Main carrier of a window robot, 50,000 a year. Millimetres from the centre, x right, y forward; heights above the glass.

- Below: fill a 145.5 x 111.5 opening down to height 3; 2.2 kPa vacuum. A moving frame seals on a flat face at 10.5, round 163 x 117; its 5.8 posts at (±45, ±74) travel ±1.2, in 8.6 springs seated at 17.
- Fan: axis (0, 5), bore 72, seat 23, screws on radius 43 at 45°; air enters below.
- Tracks: 16.2 wide at x ±50, wheels of radius 20 at y -23.5 and 18.5, height 20; screw seats y -51 and 46, height 13. Wheels can shift 0.25 sideways, the rear ones 0.4 outboard, and the unit 0.15 on its screws. Gear caps outboard: past x ±70 and below height 12.3 they lie within y -31 to 9, as low as 9.7 and out to x ±77.4.
- Battery: 53 x 29 x 29 at y -51.
- Boards: height 26, screws (±54, 59 and 83); height 15, screws (±9.5, 48).
- Cover screws (±64, ±72), seat 44; shell screws (±48, ±89), seat 12.3.
- Switch (-25.3, 48), pressure port (0, 48.8), window (20, 48.8).
- Rope pin: 6 diameter at (-5, -72), from 33.3 up, its upper end pressed into the cover, which shares the pull; 600 N rearward at 47.8.
- Room: 190 square, less the corners: the frame's edge probes and their switches stand there, from 108 out along each diagonal.

Nearly everything in the robot locates on this piece, so one ABS moulding keeps those positions in one tool. A flat deck at 10.5 mm gives the seal its face. Inside it a well drops to a 144 x 110 mm base plate, 3 mm off the glass. Deck and plate are 1.8 mm thick.

The tracks pass through 17.7 mm slots, 0.75 mm clear of the wheel flanges on each side. Side play of 0.25 mm in the wheels, or 0.4 mm outboard in the rear ones, and 0.15 mm at the track's screws add up to as much as 0.55 mm, which leaves 0.2 mm. Slots of 16.8 mm would be 0.3 mm clear, 0.25 mm too little, and a flange could rub on the plate. The foam gasket between each track unit and the plate has a 17 mm wide opening, which a flange can still touch by 0.15 mm; the gasket's designer is asked to widen it to 17.7 mm and keep its outside. Under the fan, 148 holes of 2.3 mm let air in.

The rope pin decides the rear. Its socket is 12.4 mm deep in a tall block, and two slanted walls run from the block to the corners of the battery pocket. Ribs carry the pull on from the pocket to the round fan chamber. The walls thus do two jobs, as enclosure and as bracing.

Cover posts are hollow from below, which keeps them from being thick lumps and lets a screwdriver in. All bosses and walls stand along the mould's opening direction and are drafted.

CAD program (CadQuery, mm):

```python
"""Chassis."""

from math import atan2, cos, degrees, hypot, radians, sin, sqrt, tan
import cadquery as cq

DRAFT, FINE_DRAFT, PILOT_DRAFT = 1.0, 0.5, 0.6
WALL, INNER_WALL, THIN_WALL = 2.0, 1.8, 1.6  # screw seats and the slanted walls where they meet the pin block; deck and plate; ribs and thin walls
FOAM_FITTED = 1.4
SMALL_PILOT = 1.7
SMALL_BOSS = 5.0
LARGE_PILOT, LARGE_CLEAR, LARGE_BOSS = 2.3, 3.2, 6.2  # for 2.9 thread-forming screws
LEAD_IN = 0.3
CORNERS = [(1, 1), (-1, 1), (-1, -1), (1, -1)]
BODY = 195.0
CORD_X = 5.0
LOWER_SLOT = (84.5, 1.4)
COVER_POSTS = [(64 * sx, 72 * sy) for sx, sy in CORNERS]
POST_Z, POST_D, POST_BORE, SOCKET_H = 44.0, 10.0, 7.0, 1.2
SHELL_POSTS = [(48 * sx, 89 * sy) for sx, sy in CORNERS]
ANCHOR_AT = (-CORD_X, -72.0)
ANCHOR_Z = 45.4
ANCHOR_PIN = 6.0
ANCHOR_PIN_Z = 33.3
SLIDE_GAP = 0.25
BASE_W, BASE_L, BASE_R, BASE_Z = 144.0, 110.0, 5.0, 3.0
FLOOR_Z = BASE_Z + INNER_WALL
DECK_Z, DECK_HALF, DECK_CUT, DECK_RIM_Z = 10.5, 94.5, 38.0, 13.8
DECK_TOP = DECK_Z + INNER_WALL
TROUGH_X, TROUGH_Y, TROUGH_Z, TROUGH_T = 80.0, (-33.0, 12.0), 8.2, 1.3  # room for the gear caps
SLOT_W, SLOT_L = 17.7, 80.0  # wide enough for the side play of wheels and track units
INTAKE_RINGS, INTAKE_STEP, INTAKE_HOLE = 6, 5.0, 2.3
INTAKE_FIRST, INTAKE_TURN = 7, 34.3  # holes in the first ring, and where each ring starts
LABEL_AT, LABEL, LABEL_DEPTH = (0.0, -41.0), (60.0, 20.5), 0.5  # deepest at its front edge, it runs out toward the rear
PORT_AT, PORT_HOLE, PORT_SPREAD, PORT_D = (0.0, 48.8), 1.4, (2.8, 2.0), 10.4
WINDOW_AT, WINDOW_D = (20.0, 48.8), 5.6
SLIDER_AT, SLIDER, SLIDER_R, SLIDER_TRAVEL = (-25.3, 48.0), (12.2, 7.7), 2.0, 2.2
SLIDER_DISH = (20.4, 11.2)
SLIDER_DISH_H = 1.4
SLIDER_SEAT_Z = 6.0
SLIDER_SPARE = 0.4
BATTERY = (53.0, 29.0, 29.0)
BATTERY_Y = -51.0
POCKET_Z = 26.0
BUTTRESS_Y, BUTTRESS_SLOPE_Y = (-78.3, -73.0), -46.0  # the anchor's buttress behind the pocket, at its middle and ends; where the pocket's sides have sloped down
SIDE_RUN = (88.6, 25.0)
DECK_CLIPS = (-25.0, 36.0)
CLIP_GAP = 3.8
CLIP = (1.6, 5.0)
CLIP_Z = 28.0
FLOAT_POSTS = [(45 * sx, 74 * sy) for sx, sy in CORNERS]
FLOAT_POST_D, POST_PLAY, CUP_BORE, CUP_Z = 5.8, 0.6, 10.0, 17.0
TRACK_X, AXLE_Y, AXLE_Z, WHEELBASE = 50.0, -23.5, 20.0, 42.0
LUG_X = (-27.5, WHEELBASE + 27.5)
LUG_Y = -7.0
FAN_AT = (0.0, 5.0)
CHAMBER_R, CHAMBER_Z, FAN_SCREW_R = 35.9, 23.0, 43.0
FAN_SCREWS = [(FAN_SCREW_R * sx / sqrt(2), FAN_SCREW_R * sy / sqrt(2)) for sx, sy in CORNERS]
MAIN_Z = 26.0
MAIN_HOLES = [(54.0, 59.0), (-54.0, 59.0), (-54.0, 83.0), (54.0, 83.0)]
MAIN_RESTS = [(24.0, 65.0), (-24.0, 65.0)]
UNDER_Z = 15.0
UNDER_HOLES, UNDER_REST = [(-9.5, 48.0), (9.5, 48.0)], (-31.0, 58.0)


def polar(radius, angle):
    return radius * cos(radians(angle)), radius * sin(radians(angle))


def rectangle(width, length, radius=0.0, at=(0, 0)):
    outline = cq.Sketch().push([at]).rect(width, length).reset()
    return outline.vertices().fillet(radius).reset() if radius else outline


def between(x0, x1, y0, y1, radius=0.0):
    return rectangle(abs(x1 - x0), abs(y1 - y0), radius, ((x0 + x1) / 2, (y0 + y1) / 2))


def circles(diameter, places=((0, 0),)):
    return cq.Sketch().push(places).circle(diameter / 2).reset()


def polygon(corners):
    """A face from corners (x, y) or (x, y, radius)."""
    points = [c[:2] for c in corners]
    outline = cq.Sketch().polygon(points + points[:1])
    for x, y, radius in (c for c in corners if len(c) > 2):
        outline = outline.vertices(cq.selectors.NearestToPointSelector((x, y, 0))).fillet(radius).reset()
    return outline


def octagon(half, cut, radius):
    flat = half - cut
    return [(x, y, radius) for x, y in [(half, -flat), (half, flat), (flat, half), (-flat, half), (-half, flat), (-half, -flat), (-flat, -half), (flat, -half)]]


def drafted(sketch, z0, z1, draft=DRAFT):
    """The sketch at z0, extruded to z1 and narrowing on the way."""
    prisms = cq.Workplane("XY").placeSketch(sketch).extrude(abs(z1 - z0), taper=draft)
    if z1 < z0:
        prisms = prisms.mirror("XY")
    return prisms.translate((0, 0, z0))


def boss(diameter, z0, z1, places=((0, 0),), draft=DRAFT):
    """Round bosses or pegs that stand on z0."""
    r = diameter / 2
    tip_r = r - abs(z1 - z0) * tan(radians(draft))
    return placed(turned([(0, z0), (r, z0), (tip_r, z1), (0, z1)]), places)


def bore(diameter, z0, z1, places=((0, 0),), draft=0.0, lead=0.0):
    """Holes that open at z0, with a lead-in there."""
    way, r = (1 if z1 > z0 else -1), diameter / 2
    mouth = [(r + lead, z0), (r, z0 + way * lead)] if lead else [(r, z0)]
    return placed(turned([(0, z0), *mouth, (r - abs(z1 - z0) * tan(radians(draft)), z1), (0, z1)]), places)


def pilot(diameter, z0, z1, places=((0, 0),)):
    """Cored holes for thread-forming screws."""
    return bore(diameter + 0.1, z0, z1, places, PILOT_DRAFT, LEAD_IN)


def tube(outside, inside, z0, z1, draft=FINE_DRAFT):
    """A wall between two sketches: outside at its root z0, inside at its rim z1."""
    return drafted(outside, z0, z1, draft).cut(drafted(inside, z1, z0, draft))


def turned(profile):
    """A solid of revolution about z from (radius, z) corners."""
    return cq.Workplane("XZ").polyline(profile).close().revolve(360, (0, 0, 0), (0, 1, 0))


def placed(solid, places):
    """Copies of a solid at the places (x, y)."""
    return cq.Workplane("XY").pushPoints(places).eachpoint(lambda at: solid.val().moved(at))


TRACK_Y = AXLE_Y + WHEELBASE / 2
LUG_POSTS = [(side * TRACK_X, AXLE_Y + x) for side in (1, -1) for x in LUG_X]


def intake_holes():
    rings = [polar(k * INTAKE_STEP, INTAKE_TURN + 360 * i / (INTAKE_FIRST * k)) for k in range(1, INTAKE_RINGS + 1) for i in range(INTAKE_FIRST * k)]
    return [(FAN_AT[0] + x, FAN_AT[1] + y) for x, y in [(0, 0), *rings]]


def base_outline(grow, z=BASE_Z):
    """The base plate's outline at height z, grown all round."""
    grow += (z - BASE_Z) * tan(radians(DRAFT))
    return rectangle(BASE_W + 2 * grow, BASE_L + 2 * grow, BASE_R + grow)


def troughs(shrink=0.0):
    return [between(side * (BASE_W / 2 - 4), side * (TROUGH_X - shrink), TROUGH_Y[0] + shrink, TROUGH_Y[1] - shrink, 2.5 - shrink) for side in (1, -1)]


def clips(places):
    """Pairs of fingers that wires are pushed between."""
    fingers = [(x + side * (CLIP_GAP + CLIP[0]) / 2, y) for x, y in places for side in (1, -1)]
    return cq.Sketch().push(fingers).rect(*CLIP).reset().vertices().fillet(0.5).reset()


def buttress():
    """The block that takes the tether's pin, and two slanted walls from it to the corners of the battery pocket."""
    half, wall_y = BATTERY[0] / 2 + 0.6 + THIN_WALL, BATTERY_Y - BATTERY[1] / 2 - 0.6 - THIN_WALL
    left, right, (middle, ends) = ANCHOR_AT[0] - POST_D / 2 - 0.5, ANCHOR_AT[0] + POST_D / 2 + 0.5, BUTTRESS_Y
    walls = drafted(polygon([(-half, wall_y + 5), (-half, ends, 2), (left, middle), (right, middle), (half, ends, 2), (half, wall_y + 5)]), DECK_TOP, ANCHOR_Z, FINE_DRAFT)
    for near, far in ((left, INNER_WALL - half), (right, half - INNER_WALL)):
        cell = [(near, wall_y, 1), (far, wall_y, 1), (far, ends + THIN_WALL, 1), (near, middle + WALL, 1)]
        walls = walls.cut(drafted(polygon(cell), ANCHOR_Z, DECK_TOP, FINE_DRAFT))
    return walls


def battery_room(grow):
    return rectangle(BATTERY[0] + 2 * grow, BATTERY[1] + 2 * grow, 2 + grow, (0, BATTERY_Y))


deck = octagon(DECK_HALF, DECK_CUT, 4)
deck_inside = octagon(DECK_HALF - THIN_WALL, DECK_CUT - (2 - sqrt(2)) * THIN_WALL, 4 - THIN_WALL)
fan_screws = [(FAN_AT[0] + x, FAN_AT[1] + y) for x, y in FAN_SCREWS]

# deck with its rim, and the well whose bottom is the base plate
rim = tube(polygon(deck), polygon(deck_inside), DECK_TOP, DECK_RIM_Z, DRAFT)
rim = rim.cut(drafted(rectangle(LOWER_SLOT[0], 10, at=(0, -DECK_HALF)), DECK_TOP, DECK_RIM_Z, 0))
chassis = (
    drafted(polygon(deck), DECK_TOP, DECK_Z)
    .union(rim)
    .union(drafted(base_outline(0, DECK_Z), DECK_Z, BASE_Z))
)
for trough in troughs():
    chassis = chassis.union(drafted(trough, DECK_Z, TROUGH_Z))
chassis = chassis.cut(drafted(base_outline(-INNER_WALL, DECK_TOP), DECK_TOP, FLOOR_Z))
for trough in troughs(THIN_WALL):
    chassis = chassis.cut(drafted(trough, DECK_TOP, TROUGH_Z + TROUGH_T))

# battery pocket; it rises to the tether's anchor, and leads that pull on to the fan chamber
slope = (
    cq.Workplane("YZ")
    .polyline([(BATTERY_Y - BATTERY[1] / 2 + 3, ANCHOR_Z), (BUTTRESS_SLOPE_Y, POCKET_Z), (0, POCKET_Z), (0, ANCHOR_Z)])
    .close()
    .extrude(BATTERY[0], both=True)
)
tie_at = (BATTERY[0] / 2 + 2.1, BATTERY_Y + BATTERY[1] / 2 + 4.7)
tie_x, tie_y = fan_screws[3][0] - 0.4 - tie_at[0], fan_screws[3][1] - 2.2 - tie_at[1]
tie = drafted(
    cq.Sketch().push([tie_at]).slot(2 * hypot(tie_x, tie_y), THIN_WALL, degrees(atan2(tie_y, tie_x))).reset(),
    FLOOR_Z, CHAMBER_Z - 1, FINE_DRAFT,
)
battery = (
    drafted(battery_room(0.7 + THIN_WALL), FLOOR_Z, ANCHOR_Z, FINE_DRAFT)
    .union(buttress())
    .cut(drafted(battery_room(0.6), ANCHOR_Z, FLOOR_Z, FINE_DRAFT))
    .cut(slope)
    .union(tie)
    .union(tie.mirror("YZ"))
)
for x in (-12, 12):
    battery = battery.union(drafted(rectangle(1.4, BATTERY[1] + 2, at=(x, BATTERY_Y)), FLOOR_Z, DECK_TOP))
battery = battery.cut(drafted(between(-BODY, BODY, -BODY, -BASE_L / 2 + 1), FLOOR_Z, DECK_Z + 1, 0))
chassis = chassis.union(battery)

# fan chamber and its bosses
chassis = (
    chassis
    .union(tube(circles(2 * (CHAMBER_R + THIN_WALL + 0.2), [FAN_AT]), circles(2 * CHAMBER_R + 0.3, [FAN_AT]), FLOOR_Z, CHAMBER_Z))
    .union(boss(LARGE_BOSS, FLOOR_Z, CHAMBER_Z, fan_screws, FINE_DRAFT))
)
rib = drafted(between(CHAMBER_R + 1, FAN_SCREW_R - 2, -0.7, 0.7), FLOOR_Z, CHAMBER_Z - 1, FINE_DRAFT)
for angle in (45, 135, 225, 315):
    chassis = chassis.union(rib.rotate((0, 0, 0), (0, 0, 1), angle).translate((*FAN_AT, 0)))
chassis = chassis.cut(pilot(LARGE_PILOT, CHAMBER_Z, FLOOR_Z + 2, fan_screws))

# bosses for the track units and the boards
chassis = (
    chassis
    .union(boss(LARGE_BOSS - 0.4, FLOOR_Z, AXLE_Z + LUG_Y, LUG_POSTS))
    .cut(pilot(LARGE_PILOT, AXLE_Z + LUG_Y, FLOOR_Z, LUG_POSTS))
    .union(boss(SMALL_BOSS + 0.2, DECK_TOP, MAIN_Z, MAIN_HOLES))
    .union(boss(3, DECK_TOP, MAIN_Z, MAIN_RESTS))
    .cut(pilot(SMALL_PILOT, MAIN_Z, DECK_TOP + 2, MAIN_HOLES))
    .union(boss(SMALL_BOSS, FLOOR_Z, UNDER_Z, UNDER_HOLES))
    .union(boss(3, DECK_TOP, UNDER_Z, [UNDER_REST]))
    .cut(pilot(SMALL_PILOT, UNDER_Z, FLOOR_Z + 1, UNDER_HOLES))
)

# hollow posts for the cover's screws, the seat of the tether's pin and the shell's seats
chassis = (
    chassis
    .union(boss(POST_D, DECK_TOP, POST_Z + SOCKET_H, COVER_POSTS, FINE_DRAFT))
    .cut(bore(POST_BORE, DECK_Z, POST_Z - WALL, COVER_POSTS, FINE_DRAFT))
    .cut(bore(LARGE_BOSS + 0.2, POST_Z + SOCKET_H, POST_Z, COVER_POSTS, lead=LEAD_IN))
    .cut(bore(LARGE_CLEAR, POST_Z, POST_Z - WALL, COVER_POSTS))
    .cut(bore(ANCHOR_PIN + 0.3, ANCHOR_Z, ANCHOR_PIN_Z - 0.3, [ANCHOR_AT], FINE_DRAFT, 2 * LEAD_IN))
    .cut(bore(POST_BORE + 0.4, DECK_Z, ANCHOR_PIN_Z - 0.3 - INNER_WALL, [ANCHOR_AT], FINE_DRAFT))
    .union(boss(LARGE_BOSS + 2.6, DECK_TOP, DECK_TOP + SOCKET_H, SHELL_POSTS))
    .cut(bore(LARGE_BOSS + 0.2, DECK_TOP + SOCKET_H, DECK_TOP, SHELL_POSTS))
    .cut(bore(LARGE_CLEAR, DECK_TOP, DECK_Z, SHELL_POSTS))
)

# spring cups of the floating frame, and cable clips
chassis = (
    chassis
    .union(boss(CUP_BORE + 2 * THIN_WALL, DECK_TOP, CUP_Z + INNER_WALL, FLOAT_POSTS))
    .cut(bore(CUP_BORE, DECK_Z, CUP_Z, FLOAT_POSTS, DRAFT))
    .cut(bore(FLOAT_POST_D + POST_PLAY, CUP_Z, CUP_Z + INNER_WALL, FLOAT_POSTS, lead=LEAD_IN))
    .union(drafted(clips([(side * SIDE_RUN[0], y) for side in (1, -1) for y in DECK_CLIPS]), DECK_TOP, CLIP_Z, FINE_DRAFT))
)

# pressure port, window and slider
port_holes = [(PORT_AT[0] + x, PORT_AT[1] + y) for side in (1, -1) for x, y in ((side * PORT_SPREAD[0], 0), (0, side * PORT_SPREAD[1]))]
chassis = (
    chassis
    .union(tube(circles(PORT_D, [PORT_AT]), circles(PORT_D - 3, [PORT_AT]), FLOOR_Z, UNDER_Z - FOAM_FITTED))
    .cut(bore(PORT_HOLE, BASE_Z, FLOOR_Z, port_holes))
    .cut(bore(WINDOW_D, FLOOR_Z, BASE_Z, [WINDOW_AT], lead=LEAD_IN))
    .union(drafted(rectangle(SLIDER_DISH[0] + 2.4, SLIDER_DISH[1] + 1, 3, SLIDER_AT), FLOOR_Z, SLIDER_SEAT_Z))
    .cut(drafted(rectangle(*SLIDER_DISH, 3, SLIDER_AT), BASE_Z, BASE_Z + SLIDER_DISH_H, 42))
    .cut(drafted(rectangle(SLIDER[0] + SLIDER_TRAVEL + 2 * SLIDER_SPARE, SLIDER[1] + 2 * SLIDE_GAP, SLIDER_R, SLIDER_AT), BASE_Z, SLIDER_SEAT_Z, 0))
)

# track slots, intake and label panel
for side in (1, -1):
    chassis = chassis.cut(drafted(rectangle(SLOT_W, SLOT_L, at=(side * TRACK_X, TRACK_Y)), BASE_Z, FLOOR_Z, 0))
chassis = chassis.cut(bore(INTAKE_HOLE, BASE_Z, FLOOR_Z, intake_holes()))
label = (
    drafted(rectangle(LABEL[0] + 0.4, LABEL[1] + 2, 0.8, (0, -0.8)), -2 * LABEL_DEPTH, 0, 10)
    .rotate((0, 0, 0), (1, 0, 0), degrees(atan2(LABEL_DEPTH, LABEL[1])))
    .translate((LABEL_AT[0], LABEL_AT[1], BASE_Z + LABEL_DEPTH / 2))
)
chassis = chassis.cut(label)

result = chassis
```
